- Speeds up the drive from a toy's axle to its spinning brake; 200,000 a year.
- Datum: a fixed 2 mm steel shaft; x 0 is the case's thrust face, and the cover's is at x 7.6.
- Axle wheel: acetal, module 0.5, 26 teeth, profile shift −0.3, 9 mm away, x 4.1 to 7.1. This gear must turn 2.6 times as fast.
- Next to that wheel, from x 1.2 to 4.1, the axle carries a hub of 2.1 mm radius.
- Brake pinion: acetal, module 0.5, 11 teeth, shift +0.3, 9 mm away, x 0.2 to 3.1. It must turn about 2.3 times as fast as this gear.
- Speed about 800 rpm; torque under 1 N mm.
- It should run quietly, with a little grease.

At under 1 N mm, strength is no issue; speed, noise and room are. PA6 damps well and wears little against the two acetal neighbours, so the gear is injection moulded in it.

The ratios give a 10-tooth pinion and a 25-tooth wheel. With ten teeth the pinion would be badly undercut, so it is shifted by +0.3. That also leaves 0.9 mm of plastic between the tooth roots and the 2.2 mm bore. The axle wheel's −0.3 offsets the pinion's shift, and this gear's wheel takes −0.3 to offset the brake pinion's +0.3, so both distances stay at 9 mm. With its shift the wheel has a tip radius of only 6.6 mm. It therefore passes the axle's hub with 0.3 mm to spare.

The wheel fills x 0.2 to 3.2 and the pinion runs on to 7.4, so the gear has 0.2 mm of end play a side and a bore 7.2 mm long, which keeps it from wobbling. A ring 1.5 mm deep is cored out of the wheel's face; the gate sits in it, clear of the thrust face.

The part in CadQuery (millimetres):

```python
"""Step gear. Its axis is x, and the case's thrust face, the brief's x 0, lies at x = -5.4 here."""

import math
import cadquery as cq

RUNNING_D = 2.2
MODULE, BACKLASH, WEB_DEPTH = 0.5, 0.14, 1.5
STEP_PINION = (10, 0.3, -2.2, 2)
STEP_WHEEL = (25, -0.3, -5.2, -2.2)
BOSS_R = 2.1


def turned(*profile):
    """A body of revolution about an axis along x, through its corners (x, radius)."""
    return cq.Workplane("XY").polyline(profile).close().revolve(360, (0, 0, 0), (1, 0, 0))


def across(x):
    """The sketch plane at x; its coordinates are (y, z)."""
    return cq.Workplane("YZ", origin=(x, 0, 0))


def polar(radius, degrees):
    return radius * math.cos(math.radians(degrees)), radius * math.sin(math.radians(degrees))


def teeth_outline(plane, teeth, shift):
    """An involute spur gear with a tooth on its first axis."""
    pitch, pressure = MODULE * teeth / 2, math.radians(20)
    base, tip, root = pitch * math.cos(pressure), pitch + MODULE * (0.95 + shift), pitch - MODULE * (1.25 - shift)
    half = (MODULE * (math.pi / 2 + 2 * shift * math.tan(pressure)) - BACKLASH / 2) / (2 * pitch) + math.tan(pressure) - pressure

    def spot(radius, side, k):
        roll = math.acos(min(base / radius, 1))
        return polar(radius, 360 * k / teeth + side * math.degrees(half - math.tan(roll) + roll))

    middle = (base + tip) / 2
    outline = plane.moveTo(*spot(root, -1, 0))
    for k in range(teeth):
        if k > 0:
            outline = outline.lineTo(*spot(root, -1, k))
        outline = (
            outline.lineTo(*spot(base, -1, k))
            .threePointArc(spot(middle, -1, k), spot(tip, -1, k))
            .lineTo(*spot(tip, 1, k))
            .threePointArc(spot(middle, 1, k), spot(base, 1, k))
            .lineTo(*spot(root, 1, k))
        )
    return outline.close()


def spur(teeth, shift, start, end):
    return teeth_outline(across(start), teeth, shift).extrude(end - start)


def shaft_hole(start, end, d=RUNNING_D):
    """A gear's bore with a lead-in at both ends."""
    return turned((start - 0.1, 0), (start - 0.1, d / 2 + 0.4), (start + 0.3, d / 2), (end - 0.3, d / 2), (end + 0.1, d / 2 + 0.4), (end + 0.1, 0))


def web_recess(gear, face, depth, inner=BOSS_R):
    """The ring that is cored out of a wheel's face, between hub and rim."""
    outer = MODULE * (gear[0] / 2 - 1.25 + gear[1]) - 1.1
    return turned((face, inner + 0.1), (face, outer), (face + depth, outer - 0.1), (face + depth, inner + 0.2))


result = (
    spur(*STEP_PINION)
    .union(spur(*STEP_WHEEL))
    .cut(web_recess(STEP_WHEEL, STEP_WHEEL[2], WEB_DEPTH))
    .cut(shaft_hole(STEP_WHEEL[2], STEP_PINION[3]))
)
```
